In a robot's elbow, this part carries the drive from a gear to the hollow reducer that turns the forearm, while a 34.9 mm shaft spins freely inside it. From the reducer's input face at z = 0, which ends a 64 mm spigot with six M4 threads on a 55 mm circle, a ball bearing 45 x 58 x 7 sits at z = 158 to 165 and a gear with a 45 mm bore and a 4 mm keyway at z = 165 to 183. The bearing floats in its housing, so the reducer alone locates the part. The housing is 80 mm in bore up to z = 135, then 52 mm up to the bearing. Peak torque is 11 N m at up to 2,460 rpm, in grease; 600 are needed a year.

The job is a long hollow shaft with little torque, so room decides its shape. I turn it from C45 hollow bar. The 37 mm bore leaves 1 mm round the inner shaft. The body is 47 mm: it clears the 52 mm housing by 2.5 mm, leaves 0.5 mm beside the M4 heads, and gives the bearing a shoulder.

A 70 mm flange fits 2 mm over the reducer's spigot and centres the tube. Behind that socket 6 mm remains under the screw heads. Bearing and gear share one 45 mm seat, turned slightly over size so that the bearing's ring grips. A circlip groove at z = 183 holds the gear, and the tube ends at 189.

The keyseat takes a 4 x 14 mm key. It leaves only 1.5 mm of wall, the thinnest place. The key pushes with 11 / 0.0225 = 490 N, and torsion in that wall is about 3 MPa, so it holds.

CAD program (CadQuery, mm):

```python
"""Roll tube. The reducer's input face, which is the brief's z = 0, lies at z = -235 here (R_INPUT)."""

import cadquery as cq

LEAD = 0.5  # lead-in chamfer
SLIP = 0.04  # added to the bore of a socket that fits over a spigot
GRIP = 0.01  # on a bearing ring that is pressed: shaft m5, bore N7. Where a press can't reach the other ring, that one slides, on h6 or in H7
CLEAR = {3: 3.4, 4: 4.5, 5: 5.5, 6: 6.6, 8: 9, 10: 11, 12: 13.5, 20: 22}
KEY_W, KEY_L, KEY_DEEP = 4, 14, 2.5  # DIN 6885 A
CIRCLIP = {10: (9.6, 1, 3.3, 1.8), 12: (11.5, 1, 3.3, 1.8), 30: (28.6, 1.5, 5, 3.5), 40: (37.5, 1.75, 6, 4.4), 45: (42.5, 1.75, 6.7, 4.7)}  # DIN 471: groove, thickness, lug, back

R_REDUCER_DEPTH = 40
R_REDUCER_END = (64, 8, 55, 4)  # input end: diameter, length, bolt circle, thread
GEAR_W = 16
GEAR_FLOOR = -70
R_GEAR_X = -68
R_SEAT = -283
R_INPUT = R_SEAT + R_REDUCER_DEPTH + R_REDUCER_END[1]

START, END = R_INPUT - 2, -46
FLANGE_R, FLANGE_TOP = 70 / 2, R_INPUT + 6
TUBE_R, TUBE_TOP = 47 / 2, GEAR_FLOOR - 7
SEAT_R = (45 + GRIP) / 2
GROOVE_R = CIRCLIP[45][0] / 2
GROOVE_START = R_GEAR_X + GEAR_W
GROOVE_END = GROOVE_START + CIRCLIP[45][1] + 0.1
SOCKET_R = (R_REDUCER_END[0] + SLIP) / 2
BORE_R = 37 / 2

# The line (radius, z) of turned steps, with a lead-in on each edge but those of the circlip groove
outer = [
    (FLANGE_R - LEAD, START),
    (FLANGE_R, START + LEAD),
    (FLANGE_R, FLANGE_TOP - LEAD),
    (FLANGE_R - LEAD, FLANGE_TOP),
    (TUBE_R, FLANGE_TOP),
    (TUBE_R, TUBE_TOP - LEAD),
    (TUBE_R - LEAD, TUBE_TOP),
    (SEAT_R, TUBE_TOP),
    (SEAT_R, GROOVE_START),
    (GROOVE_R, GROOVE_START),
    (GROOVE_R, GROOVE_END),
    (SEAT_R, GROOVE_END),
    (SEAT_R, END - LEAD),
    (SEAT_R - LEAD, END),
]
inner = [
    (SOCKET_R + LEAD, START),
    (SOCKET_R, START + LEAD),
    (SOCKET_R, R_INPUT),
    (BORE_R + LEAD, R_INPUT),
    (BORE_R, R_INPUT + LEAD),
    (BORE_R, END - LEAD),
    (BORE_R + LEAD, END),
]
tube = (
    cq.Workplane("XZ")
    .polyline([*outer, *inner[::-1]])
    .close()
    .revolve(360, (0, 0, 0), (0, 1, 0))
)

# Screw holes through the flange
screws = (
    cq.Workplane("XY", origin=(0, 0, R_INPUT))
    .polarArray(R_REDUCER_END[2] / 2, 0, 360, 6)
    .circle(CLEAR[4] / 2)
    .extrude(7)
)

# Keyseat under the gear
keyseat = (
    cq.Workplane("YZ", origin=(45 / 2 - KEY_DEEP, 0, R_GEAR_X + GEAR_W / 2))
    .slot2D(KEY_L, KEY_W, 90)
    .extrude(KEY_DEEP + 0.2)
)

result = tube.cut(screws).cut(keyseat)
```
